Three cabinet doors stand one above another with 3 mm between them. Design the bracket that holds a hinge pin in such a gap. Datum: the hinge axis at the gap's mid-height; x toward the door's free edge, y into the cabinet, z up. The pin is 4.9 mm. The 3 mm door frame has its face at y = 15, with M4 threads at x = 10, z = 12 and 25. A shut door's back lies at y = 9 and its front at y = -8. Stay between x = -11, where the surround begins, and x = 19, where a seal begins. A hand resting on an open door puts 60 N down and 80 N sideways on the pin, the latter up to 10 mm above or below the datum. The bracket shouldn't show from outside. Four to a robot makes 600 a year.

The bracket must be thin in the gap yet carry a person's hand, so it is 2 mm S355 steel, which leaves 0.5 mm above and below. Laser cutting and one fold make it, and zinc plating with a black passivation protects it.

The flat part reaches from the frame to 6 mm past the axis, 2 mm short of the door's face. That alone doesn't hide it: in plain zinc its 2 mm edge would show from in front as a bright line, 26 mm long, in the 3 mm gap. The passivation is black for this reason, so that the edge is lost in the gap's shadow. Its 5 mm eye is reamed for the pin. The other leg turns up against the frame behind the door and takes two M4 screws. With their heads it needs 4.2 mm of the 6 mm there.

At 26 mm wide it fits between surround and seal. The upper door presses down and pulls: 60 x 13 + 80 x 10 = 1,580 N mm on 26 x 2²/6 = 17.3 mm³ gives 91 MPa at the fold. The lower door pulls 22 mm below the lower screw hole, where 21.5 mm of width remains: 80 x 22 N mm on 14.3 mm³ gives 123 MPa. Both are far below the steel's yield.

The part in FreeCAD (millimetres):

```python
"""Hinge leaf, zinc plated and passivated black, as its front edge stands in the open gap.
Its origin lies on the hinge's axis, in the middle of the gap between two doors."""

import math
import FreeCAD as App
import Part
from FreeCAD import Vector

CLEAR = {3: 3.4, 4: 4.5, 5: 5.5, 6: 6.6, 8: 9}  # ISO 273 medium clearance holes

CAB_FRONT, CAB_REAR = -280, 270
MID_Y = (CAB_FRONT + CAB_REAR) / 2
HINGE_X = -203
HINGE_Y = -273
HINGE_D = 5
LEAF_T, LEAF_X, LEAF_SCREWS = 2, -193, (12, 25)
FRAME_T = 3
INSIDE_L = 500
FRAME_Y = MID_Y - INSIDE_L / 2


def folded(points, thickness, radius):
    """The section of a sheet whose middle runs through the points, bent at that inner radius."""
    ways = [(b - a).normalize() for a, b in zip(points, points[1:])]
    left = [Vector(1, 0, 0).cross(w) for w in ways]
    sides, ends = [], []
    for off in (thickness / 2, -thickness / 2):
        edges = []
        start = last = points[0] + left[0] * off
        for corner, w0, w1, n0, n1 in zip(points[1:], ways, ways[1:], left, left[1:]):
            turn = w0.getAngle(w1)
            back = (radius + thickness / 2) * math.tan(turn / 2)
            a, b = corner - w0 * back + n0 * off, corner + w1 * back + n1 * off
            bulge = (b - a).Length / 2 * math.tan(turn / 4)
            middle = (a + b) * 0.5 + (w0 - w1).normalize() * bulge
            edges += [Part.LineSegment(last, a).toShape(), Part.Arc(a, middle, b).toShape()]
            last = b
        ends.append((start, points[-1] + left[-1] * off))
        edges.append(Part.LineSegment(last, ends[-1][1]).toShape())
        sides.append(edges)
    first, final = [Part.LineSegment(a, b).toShape() for a, b in zip(*ends)]
    return Part.Face(Part.Wire(sides[0] + [final] + sides[1][::-1] + [first]))


t, x, y = LEAF_T, LEAF_X - HINGE_X, FRAME_Y - FRAME_T - LEAF_T / 2 - HINGE_Y
points = [Vector(x - 19, y - 5, 0), Vector(x - 19, y, 0), Vector(x - 19, y, LEAF_SCREWS[1] + 7)]
leaf = folded(points, t, t).extrude(Vector(26, 0, 0))

outline = Part.makeBox(26, y - 4 + 6, t, Vector(x - 19, -6, -t / 2))
corners = [e for e in outline.Edges if e.BoundBox.ZLength > t / 2 and e.CenterOfMass.y < 0]
outline = outline.makeFillet(5, corners)
outline = outline.cut(Part.makeCylinder(HINGE_D / 2, 2 * t, Vector(0, 0, -t)))
leaf = leaf.fuse(outline).removeSplitter()

for up in LEAF_SCREWS:
    leaf = leaf.cut(Part.makeCylinder(CLEAR[4] / 2, 2 * t, Vector(x, y + t, up), Vector(0, -1, 0)))

result = leaf
Part.show(result)
```
